Please design the outer shell half of a toy robot's left forearm. Datum: elbow axis z, x toward the wrist, y to the back, seam at z = 0; your half lies at z > 0.

- Upper arm: tongue of 12.5 mm end radius, face at z = 11.5, bore 8.6. A 12 × 1.5 mm O-ring lies in its face, groove floor at z = 10.6; squeeze it by a fifth. It folds 0 to 90° toward -y.
- Hand: 14.2 mm neck from x = 50.4 to 54.4, with an 18 mm flange behind it and a 12 × 1.5 O-ring on an 11.95 mm groove floor. It turns ±90°. A 4 mm wide stop lug on the flange turns with it: at rest it points into your half, 11 mm from the wrist's axis at its tip. Its stops are on the inner half.
- Inner half: 5.7 mm sockets, 1 mm deep, at (0, 0), (24, -7) and (39, 6). Screws 2.6 × 10 come through, heads seated 3.5 mm below the seam.
- Elbow cover: 24 mm across, peg 5.6 × 3.5 mm on the axis.

Elbow friction is 0.3 N m, with 20 g in the hand. Indoors; 100,000 a year.

All joints with the other half and the upper arm lie along z, so a two-part mould that opens along z forms them without slides. ABS with 2 mm walls suits a shell that is screwed and cemented.

At the elbow an 8.3 mm journal runs in the 8.6 mm bore. Round it, a pad at z = 11.8 leaves 0.3 mm to the tongue and presses the 1.5 mm ring to 1.2 mm, the fifth asked for. The journal is cored from both ends: a screw pilot from the seam, and the cover's peg hole from outside. A 1.2 mm web stays between them.

Posts of 5.5 mm enter the three sockets, which also aligns the halves. Their 2.05 mm pilots take the screws.

The wrist wall is 3.2 mm thick, from x = 50.8 to 54, and sits in front of the hand's flange. Its 14.5 mm bore squeezes the ring by 15%. On the front, the shell is cut back to about x = 15.5, which makes room for the upper arm at 90°.

The part in FreeCAD (millimetres):

```python
"""Left forearm outer."""

import FreeCAD as App
import Part
from FreeCAD import Vector
import math

FOREARM_LENGTH = 54
FOREARM = ((-14, -15.5, 15.5, 14.8, 14.8, 4.6), (0, -16.5, 16.5, 14.8, 14.8, 4.4), (14, -18, 18, 15.6, 15.2, 3.6), (30, -19, 18.5, 16.2, 15.6, 2.8),
           (44, -18, 17.5, 15.6, 15, 2.6), (51, -16, 16, 14.2, 14, 2.5), (54, -14, 14, 12.8, 12.8, 2.4))
WALL = 2
DRAFT = 1
PIN_DRAFT = 0.6
SKIN_DRAFT = 2
CLEAR_OF = 45  # a height that lies outside every half shell
SCREW_PILOT = 2.05
POST_D, WELL_BORE, SOCKET_DEPTH = 5.5, 5.6, 1  # a post of one half enters the end of a screw well of the other
LEAD_IN = 0.4  # at the journal's end
JOURNAL_D = 8.3
RUNNING_GAP = 0.3
RING_PAD_D = 18.4
ELBOW_DISC_D = 24
FOREARM_SCREWS = ((24, -7), (39, 6))
ELBOW_FACE, ELBOW_EAR, ELBOW_SEAT = 11.5, 12, 15.6
WRIST_BORE, WRIST_WALL = 14.5, 3.2


def smooth(rows, count):
    """Rows at even steps, on curves that pass through the given ones without overshooting them."""
    steps = [math.hypot(b[0] - a[0], max(abs(v - u) for u, v in zip(a[1:5], b[1:5]))) for a, b in zip(rows, rows[1:])]
    rates = [[(v - u) / h for u, v in zip(a, b)] for a, b, h in zip(rows, rows[1:], steps)]
    slopes = [rates[0], *([2 * p * q / (p + q) if p * q > 0 else 0 for p, q in zip(a, b)] for a, b in zip(rates, rates[1:])), rates[-1]]
    out = []
    for i in range(count):
        s, k = i * sum(steps) / (count - 1), 0
        while k < len(steps) - 1 and s > steps[k]:
            s, k = s - steps[k], k + 1
        t, h = s / steps[k], steps[k]
        out.append([(1 + 2 * t) * (1 - t) ** 2 * a + t * (1 - t) ** 2 * h * p + t * t * (3 - 2 * t) * b + t * t * (t - 1) * h * q
                    for a, b, p, q in zip(rows[k], rows[k + 1], slopes[k], slopes[k + 1])])
    return out


def profile(wall):
    """The rows of the skin, closely spaced, at that depth under it (above it, if negative)."""
    fine = smooth(FOREARM, 400)
    if not wall:
        return fine
    first, last = fine[0][0], fine[-1][0] - max(wall, 0)
    way, out = math.copysign(1, wall), []
    for x in [first + (last - first) * (1 - math.cos(math.pi * k / 120)) / 2 for k in range(121)]:
        near = [(row, math.sqrt(max(wall ** 2 - (row[0] - x) ** 2, 0))) for row in fine if abs(row[0] - x) <= abs(wall) + 1e-6]
        sizes = [sign * way * min(sign * way * row[i] - reach for row, reach in near) for i, sign in ((1, -1), (2, 1), (3, 1), (4, 1))]
        out.append([x, *sizes, *max(near, key=lambda pair: pair[1])[0][5:]])
    if wall > 0:
        out[0][0] -= 1
    return out


def section(x, y0, y1, high, n, base, rake):
    """Half a rounded outline across X, standing on the seam. It leans in for draft, and rake tips its plane."""
    middle, half = (y0 + y1) / 2, (y1 - y0) / 2
    lean, rise, points = min(math.tan(math.radians(SKIN_DRAFT)) * high, 0.3 * half), high - base, []
    for k in range(17):
        c, s = math.cos(k * math.pi / 16), math.sin(k * math.pi / 16) * (0 < k < 16)
        u, v = [w / (abs(c) ** n + s ** n) ** (1 / n) for w in (c, s)]
        points.append(Vector(x + rake * (base + rise * v), middle + (half - lean * v) * u, base + rise * v))
    ways = [Vector(way * rake * rise, -lean, way * rise) * (math.pi / 16) for way in (1, -1)]
    # poles of the cubic spline through the points, with those end tangents
    poles = [points[0], points[0] + ways[0] * (1 / 3), *points[1:-1], points[-1] - ways[1] * (1 / 3), points[-1]]
    for _ in range(40):
        for k in range(1, 16):
            a, b, c = (3, 7, 2) if k == 1 else (2, 7, 3) if k == 15 else (1, 4, 1)
            poles[k + 1] = (points[k] * (a + b + c) - poles[k] * a - poles[k + 2] * c) * (1 / b)
    curve = Part.BSplineCurve()
    curve.buildFromPolesMultsKnots(poles, [4] + [1] * 15 + [4], [float(k) for k in range(17)], False, 3)
    return Part.Wire([curve.toShape(), Part.LineSegment(points[-1], points[0]).toShape()])


def body(wall=0):
    """The outer half of the skin, above its seam at z = 0; with a wall, what lies that deep under the skin, reaching past the seam."""
    fine = profile(0)
    first, last = fine[0][0], fine[-1][0]
    sections = []
    for x, y0, y1, high, _, n in smooth(profile(wall), 26):
        rake = math.tan(math.radians(DRAFT)) * (1 - 2 * (x - first) / (last - first))
        sections.append(section(x, y0, y1, high, n, -0.5 if wall else 0, rake))
    return Part.makeLoft(sections, True, False, False, 8)


def height(at, wall=0):
    """How far the skin, or what lies that deep under it, stands above the seam at that point."""
    x, y = at
    _, y0, y1, high, _, n = min(profile(wall), key=lambda row: abs(row[0] - x))
    across = (2 * y - y0 - y1) / (y1 - y0 - math.tan(math.radians(SKIN_DRAFT)) * high * 2)
    return high * max(1 - abs(across) ** n, 0) ** (1 / n)


def outline(corners, z=0, inset=0):
    """A closed wire through corners (x, y) or (x, y, radius), moved inward by inset."""
    points = [Vector(corner[0], corner[1], z) for corner in corners]
    hand = math.copysign(1, sum(a.x * b.y - a.y * b.x for a, b in zip(points, points[1:] + points[:1])))
    spots = []
    for k, corner in enumerate(corners):
        a, b = (points[k] - points[k - 1]).normalize(), (points[(k + 1) % len(points)] - points[k]).normalize()
        turn = math.atan2(a.cross(b).z, a.dot(b))
        left = Vector(-a.y - b.y, a.x + b.x, 0).normalize()
        tip = points[k] + left * (hand * inset / math.cos(turn / 2))
        if len(corner) > 2 and corner[2]:
            radius = corner[2] - inset * hand * math.copysign(1, turn)
            run = radius * abs(math.tan(turn / 2))
            spots.append((tip - a * run, tip + left * math.copysign(radius / math.cos(turn / 2) - radius, turn), tip + b * run))
        else:
            spots.append((tip,))
    edges = []
    for spot, following in zip(spots, spots[1:] + spots[:1]):
        if len(spot) > 1:
            edges.append(Part.Arc(*spot).toShape())
        if (following[0] - spot[-1]).Length > 1e-4:
            edges.append(Part.LineSegment(spot[-1], following[0]).toShape())
    return Part.Wire(edges)


def slab(corners, z0, z1, draft=DRAFT):
    """An outline, true to size at z0, drawn to z1 and narrowing on its way (widening, if the draft is negative)."""
    return Part.makeLoft([outline(corners, z0), outline(corners, z1, abs(z1 - z0) * math.tan(math.radians(draft)))], True, True)


def peg(at, d, z0, z1, draft=DRAFT):
    """A round feature, d across at z0, narrowing toward z1 (widening, if the draft is negative)."""
    length = z1 - z0
    cone = Part.makeCone(d / 2, d / 2 - length * math.tan(math.radians(draft)), length)
    cone.Placement = App.Placement(Vector(at[0], at[1], z0), App.Rotation(Vector(0, 0, 1), 53.13))
    return cone


def box(x0, x1, y0, y1):
    return [(x0, y0), (x1, y0), (x1, y1), (x0, y1)]


def turned(points, at=(0, 0)):
    """A solid of revolution from (radius, height) points, about an upright axis."""
    corners = [Vector(at[0] + r, at[1], z) for r, z in points]
    return Part.Face(Part.makePolygon(corners + corners[:1])).revolve(Vector(at[0], at[1], 0), Vector(0, 0, 1), 360)


def relief(rise, *outlines):
    """Panels that stand out of the skin within those outlines."""
    raised = body(-rise)
    return [raised.common(slab(corners, 0, CLEAR_OF)) for corners in outlines]


def post(at, top):
    """A post that enters a screw well of the other half."""
    return peg(at, POST_D, -SOCKET_DEPTH, top, -PIN_DRAFT)


def pilot(at, mouth, floor):
    """The cored hole that a screw cuts its thread in, with a lead-in."""
    r = SCREW_PILOT / 2
    end = r - (floor - mouth) * math.tan(math.radians(PIN_DRAFT))
    return turned([(0, mouth - 0.1), (r + 0.4, mouth - 0.1), (r, mouth + 0.3), (end, floor), (0, floor)], at)


def screw_holes():
    tip = -SOCKET_DEPTH
    return [pilot(at, tip, min(height(at, WALL) - 0.3, tip + 18)) for at in FOREARM_SCREWS]


def fork_holes(top):
    """The outer ear's journal is cored from both ends, and takes the disc's peg."""
    floor = top - 6.5
    return [pilot((0, 0), -SOCKET_DEPTH, floor - 1.2), peg((0, 0), WELL_BORE - 0.05, floor, CLEAR_OF, -PIN_DRAFT)]


def forearm_half():
    """The friction ring under the outer ear presses the upper arm on to the inner one."""
    r, end = ELBOW_EAR, FOREARM_LENGTH - WRIST_WALL
    thrust = ELBOW_FACE + RUNNING_GAP
    journal = turned([(0, ELBOW_FACE - 4), (JOURNAL_D / 2 - LEAD_IN, ELBOW_FACE - 4), (JOURNAL_D / 2, ELBOW_FACE - 4 + LEAD_IN),
                      (JOURNAL_D / 2 + 0.05, ELBOW_FACE + 1), (0, ELBOW_FACE + 1)])

    room = body(WALL).fuse(slab(box(-r - 2, r + 1, -r - 2, r - 2.5), -1, thrust - 0.1))
    room = room.cut([journal, peg((0, 0), RING_PAD_D, thrust, CLEAR_OF, -DRAFT), slab(box(end, end + 9, -30, 30), -1, CLEAR_OF, -DRAFT)])

    shell = body().fuse(relief(0.7, box(45, 49.5, -30, 30), [(17, -7, 2), (41, -10.5, 2), (41, 10, 2), (17, 7, 2)]))  # cuff and guard
    shell = shell.fuse(peg((0, 0), ELBOW_DISC_D - 1.6, 12.4, ELBOW_SEAT))
    shell = shell.cut(room)
    # the posts end inside the skin and the journal
    shell = shell.fuse([*(post(at, height(at, WALL) + 1) for at in FOREARM_SCREWS), post((0, 0), ELBOW_FACE)])
    shell = shell.cut([*screw_holes(), *fork_holes(ELBOW_SEAT),
                       Part.makeCylinder(WRIST_BORE / 2, 6, Vector(end + 5, 0, 0), Vector(-1, 0, 0))])
    shell = shell.cut(slab([(-30, -40), (16, -40), (15.5, -r + 0.3, 2), (-r, -r, r - 0.4), (-r, r, r - 3.5), (-2.5, r + 0.3, 0.6), (-2.5, 40), (-30, 40)], -1, 25))  # elbow ears
    return shell.removeSplitter()


result = forearm_half()
Part.show(result)
```
